Two of these side plates hang a model excavator's demolition tool on its carrier, so we need 600 a year. Measure x from the tool's axis and height from the underside of the bracket's base plate. Two 5 mm carrier pins pass through at x = −18.2 and 24.8, both 17 mm up; their heads are 8 mm across. The cheek stands on the base plate, whose top is 2 mm up and which runs from x = −24.5 to 25. It also closes the side of a nose plate that lies 7.5 to 9 mm up from x = −41.5 to −22.5, then folds down to the base. Two keeper bosses, 4.4 mm across with 2 mm bores, sit on the outside at x = −9.3 and 15.6, 15 mm up. A shove on the tool puts up to 380 N on one pin hole. Expect wet concrete dust and knocks.

The load is small for steel: 380 N on a 5 mm pin in 2 mm plate is 38 MPa of bearing pressure. So I use 2 mm stainless 304, laser-cut flat, which also stands the wet and welds straight to the base and nose plates.

The outline follows the pins. Rounded lobes leave at least 4 mm of plate round each hole, and the top edge dips between them. The foot follows the base plate, with a 9.5 mm wide window in it, and about 10 mm of plate remains above that window to join the two halves. Forward of the base a slim arm runs out to x = −42, from 7.3 mm up, so it covers the nose plate's whole edge for the weld.

The pin holes are reamed only after both cheeks are welded in, because welding would pull finished holes out of line. The two 2 mm keeper holes are cut with the outline.

The part in FreeCAD (millimetres):

```python
"""Bracket cheek."""

import math

import FreeCAD as App
import Part
from FreeCAD import Vector

BRACKET_T = 2
MOUNT_PINS = [(-18.2, 17), (24.8, 17)]
MOUNT_PIN_D = 5
CHEEK_WINDOW = (-2.5, 7, 10, 3)
CHEEK_OUTLINE = [
    (-24.5, BRACKET_T), (CHEEK_WINDOW[0], BRACKET_T), (CHEEK_WINDOW[0], CHEEK_WINDOW[2], CHEEK_WINDOW[3]), (CHEEK_WINDOW[1], CHEEK_WINDOW[2], CHEEK_WINDOW[3]),
    (CHEEK_WINDOW[1], BRACKET_T), (24, BRACKET_T), (32, 11, 10), (32, 25.5, 7.5), (3.5, 19, 45), (-22, 25.7, 7), (-26, 19, 4),
    (-42, 10.5, 1), (-42, 7.3, 0.5), (-23.3, 7.3, 3), (-23.3, 3.2, 1),
]
KEEPER_HOLES = [(-9.3, 15), (15.6, 15)]
KEEPER_D = 2


def outline(corners):
    """A flat shape through corners (x, y) or (x, y, radius)."""
    points = [Vector(c[0], c[1], 0) for c in corners]
    arcs = []
    ends = []  # where each corner begins and ends
    for i, (x, y, *radius) in enumerate(corners):
        corner = points[i]
        if not radius:
            arcs.append(None)
            ends.append((corner, corner))
            continue
        r = radius[0]
        to_last = (points[i - 1] - corner).normalize()
        to_next = (points[(i + 1) % len(points)] - corner).normalize()
        half = to_last.getAngle(to_next) / 2
        start = corner + to_last * (r / math.tan(half))
        end = corner + to_next * (r / math.tan(half))
        middle = corner + (to_last + to_next).normalize() * (r / math.sin(half) - r)
        arcs.append(Part.Arc(start, middle, end).toShape())
        ends.append((start, end))

    edges = []
    for i, arc in enumerate(arcs):
        if arc:
            edges.append(arc)
        edges.append(Part.LineSegment(ends[i][1], ends[(i + 1) % len(ends)][0]).toShape())
    return Part.Face(Part.Wire(edges))


cheek = outline(CHEEK_OUTLINE).extrude(Vector(0, 0, BRACKET_T))
for x, y in MOUNT_PINS:
    cheek = cheek.cut(Part.makeCylinder(MOUNT_PIN_D / 2, BRACKET_T, Vector(x, y, 0)))
for x, y in KEEPER_HOLES:
    cheek = cheek.cut(Part.makeCylinder(KEEPER_D / 2, BRACKET_T, Vector(x, y, 0)))

result = cheek
Part.show(result)
```
